The clear hood of an incubating shaker ends at the front in a narrow pane, which turns back under the sloping front pane and closes the chamber on a foam seal.

- Datum: the lower outer edge of the front pane. That pane is 8 mm acrylic, and leans back 15.6° from upright.
- The side panes, also acrylic, are 439 mm apart inside.
- The seal is 8 mm wide and lies 27 to 35 mm behind the datum. Shut, its squeezed top is 31 mm below the datum. It pushes back with 4 kPa, at most 14 N in all.
- Two reed switches, 116 mm either side of the middle, lie 10 mm behind and 31 mm below the datum. Each needs a magnet, 10 mm across and 5 mm thick, within 20 mm, so that lifting the hood stops the machine.
- Up to 80 °C inside. Wiped with detergent and 70% ethanol.
- 1,500 a year.

I make this pane of 8 mm cast acrylic, like its neighbours, so that solvent cement joins them all. It is 439 mm long and 43 mm high outside, sawn with a tilted blade and polished.

- **Upper edge:** the hood turns 60° here, so each pane is mitred by 30°. The joint is wider than a butt joint and shows one line.
- **Lower edge:** the pane slopes at about 45°. A square edge would touch the foam with one corner only, so I cut it level, which gives a flat 11 mm wide, of which 5 mm lie on the seal.
- **Magnets:** two 10.1 mm holes go right through, 122 mm either side of the middle. The magnets are glued in flush with the outer face, about 14 mm from the switches. On the inner face they would be 8 mm farther off.

One need is missed: ethanol crazes acrylic, so the hood takes mild detergent only.

The part in FreeCAD (millimetres):

```python
"""Hood chin, laid flat on its outer face: the origin is the middle of its upper outer edge, which is the datum; y runs down the pane, z toward the chamber."""

from math import tan

import FreeCAD as App
import Part
from FreeCAD import Vector

DOWN = Vector(0, 0, -1)
HANDS = (-1, 1)
SHEET = 1.5
SILL = 102
SEAL_GAP = 5.5
RIM = SILL + SHEET  # the tray's rim, on which the seals stand
PANE = 8
HOOD_IN = 219.5
HOOD_LINE = [(476, 427), (156, 404.5), (82, 140), (112, RIM + SEAL_GAP)]  # hinge edge, brow, lip, chin
MAGNET, MAGNET_X, MAGNET_UP = 10, 122, 16


def hood_pane(k):
    """The line down the outer face of the top (0), front (1) or chin (2), from its upper edge."""
    a, b = (Vector(0, *p) for p in HOOD_LINE[k:k + 2])
    return b - a


def hood_mitre(k):
    """Half the turn of the hood at the upper edge of pane k; the chin's lower edge (3) is cut level."""
    if k == 3:
        return -hood_pane(2).getAngle(DOWN)
    return hood_pane(k - 1).getAngle(hood_pane(k)) / 2 if k in (1, 2) else 0


def holes(places, d, depth=12):
    """Holes from each place inward."""
    return [Part.makeCylinder(d / 2, depth, place - Vector(0, 0, depth)) for place in places]


def plate(outline, t):
    points = [Vector(-t / 2, y, z) for y, z in outline]
    return Part.Face(Part.makePolygon(points + points[:1])).extrude(Vector(t, 0, 0))


k = 2

long = hood_pane(k).Length
start, end = (PANE * tan(hood_mitre(j)) for j in (k, k + 1))
pane = plate([(0, 0), (long, 0), (long - end, PANE), (start, PANE)], 2 * HOOD_IN)
pane = pane.cut(holes([Vector(s * MAGNET_X, long - MAGNET_UP, PANE) for s in HANDS], MAGNET + 0.1))

result = pane
Part.show(result)
```
